Each end of a robot's tubular forearm needs a piece that connects it to the next housing. The tube has a 75 mm bore and is 80 mm outside, and a 4 mm cross pin enters it 12.5 mm from its mouth. The housing has a flat socket, 75 mm across inside a 2 mm lip, with a 56 mm opening in the middle. Ten M3 hexagon screws with 7 mm washers stand in it on a 66 mm circle, washers 4 mm clear of the face. They stay in, and are tightened from the side with an open spanner. An M3 locating screw comes in radially, 2.5 mm beyond the face. Seen from the tube, it stands 9° anticlockwise from one of the ten, and the cross pin is in line with the screw opposite that one. From socket face to tube mouth is 28 mm. Bending reaches 180 N m, and four wires pass through the middle. 300 are made a year.

The screws stay in their socket, so the flange has ten keyholes: 7.3 mm holes pass heads and washers, and an 11° twist brings 3.4 mm slots under them. The flange is 4 mm thick to match the screws. Behind it the neck drops to 57.5 mm across, and a 6 mm gap lets the spanner in.

With its 41 mm bore the neck sees only 13 MPa from 180 N m. The flange works harder: the outermost screw pulls with 1,090 N about 4 mm outside the neck, which bends it to some 100 MPa, well under the yield of 6061-T6.

A 53 mm hub enters the housing's opening and has a slot for the locating screw, which fixes the angle. At the other end a spigot 74.7 mm across and 25 long leaves 0.15 mm all round for adhesive, with a hole for the cross pin. The bore opens out toward the tube to save weight. The piece is turned from thick tube; keyholes and slot are milled.

CAD program (CadQuery, mm):

```python
"""Forearm end."""

import math
import cadquery as cq

# z runs along the joint's axis toward the output, from the gear's seat
flange_d = 75  # keyhole flange
flange_t = 4
face = 16  # seat to the keyhole flange's face
hub_d = 53
hub_h = 5
key_r = 33  # keyhole screws: circle, thread, the hole for the head
key_m = 3
key_hole = 7.3
lock_m = 3  # locating screw
gear_t = 6

KEYHOLES, KEY_START, KEY_TWIST, LOCK_ANGLE = 10, 18, 11, 81
LOCK_SLOT, LOCK_PLAY = 3, 0.1
PILOT = 0.9988
FORE_TUBE_D = 80
FORE_TUBE_WALL = 2.5
FLARE, SPIGOT, BOND_LINE = 18, 25, 0.15
LINK_PIN = 4
LINK_PIN_LEN = 8
FORE_PIN_ANGLE = 270
CLEAR = {2: 2.4, 2.5: 2.9, 3: 3.4, 4: 4.5, 5: 5.5, 6: 6.6, 8: 9, 10: 11}


def polar(r, angle):
    return r * math.cos(math.radians(angle)), r * math.sin(math.radians(angle))


def chamfered(points):
    """Corners (r, z) of a turned section; (r, z, c) is a corner with a chamfer c."""
    out = []
    for before, corner, after in zip(points[-1:] + points[:-1], points, points[1:] + points[:1]):
        for other in (before, after) if len(corner) > 2 else (None,):
            share = corner[2] / math.dist(corner[:2], other[:2]) if other else 0
            out.append(tuple(c + (o - c) * share for c, o in zip(corner[:2], other or corner)))
    return out


def pilot(r):
    return round(PILOT * r, 2)


def keyhole():
    """One keyhole through the rim, its slot starting on +x."""
    w = CLEAR[key_m] / 2
    slot = (
        cq.Workplane("XY")
        .moveTo(key_r - w, 0)
        .threePointArc((key_r, -w), (key_r + w, 0))
        .threePointArc(polar(key_r + w, KEY_TWIST / 2), polar(key_r + w, KEY_TWIST))
        .lineTo(*polar(key_r - w, KEY_TWIST))
        .threePointArc(polar(key_r - w, KEY_TWIST / 2), (key_r - w, 0))
        .close()
        .extrude(-flange_t)
    )
    head = cq.Workplane("XY").moveTo(*polar(key_r, KEY_TWIST)).circle(key_hole / 2).extrude(-flange_t)
    return slot.union(head)


spanner_gap = face - flange_t - gear_t
link_shoulder = flange_t + spanner_gap + FLARE  # from the link end's face to where its tube begins

rim, neck, gap = pilot(flange_d / 2), key_r - key_hole / 2 - 0.6, -flange_t - spanner_gap
tube, spigot, end = FORE_TUBE_D / 2, FORE_TUBE_D / 2 - FORE_TUBE_WALL - BOND_LINE, -link_shoulder
bore = hub_d / 2 - 6
link_end_section = [
    (spigot - 4, end - SPIGOT, 0.5), (spigot, end - SPIGOT, 1), (spigot, end), (tube, end),
    (tube, gap, 0.3), (neck, gap), (neck, -flange_t), (rim, -flange_t), (rim, 0, 0.4),
    (hub_d / 2, 0), (hub_d / 2, hub_h, 0.5), (bore, hub_h, 1), (bore, gap - 3), (spigot - 4, end),
]

part = (
    cq.Workplane("XZ")
    .polyline(chamfered(link_end_section))
    .close()
    .revolve(360, (0, 0, 0), (0, 1, 0))
)

# Ten keyholes through the rim, and the locating slot in the hub.
key = keyhole()
for k in range(KEYHOLES):
    part = part.cut(key.rotate((0, 0, 0), (0, 0, 1), KEY_START + 360 * k / KEYHOLES))
lock = (
    cq.Workplane("XY")
    .moveTo(hub_d / 2, 0)
    .slot2D(2 * LOCK_SLOT, lock_m + LOCK_PLAY)
    .extrude(hub_h)
    .rotate((0, 0, 0), (0, 0, 1), LOCK_ANGLE)
)
part = part.cut(lock)

# The cross pin's mouth on the tube's skin, with z pointing outward.
link_pin = cq.Plane(
    origin=(*polar(FORE_TUBE_D / 2, FORE_PIN_ANGLE), -link_shoulder - SPIGOT / 2),
    xDir=(0, 0, 1),
    normal=(*polar(1, FORE_PIN_ANGLE), 0),
)
pin = cq.Workplane(link_pin).circle(LINK_PIN / 2).extrude(-2 * LINK_PIN_LEN)

result = part.cut(pin)
```
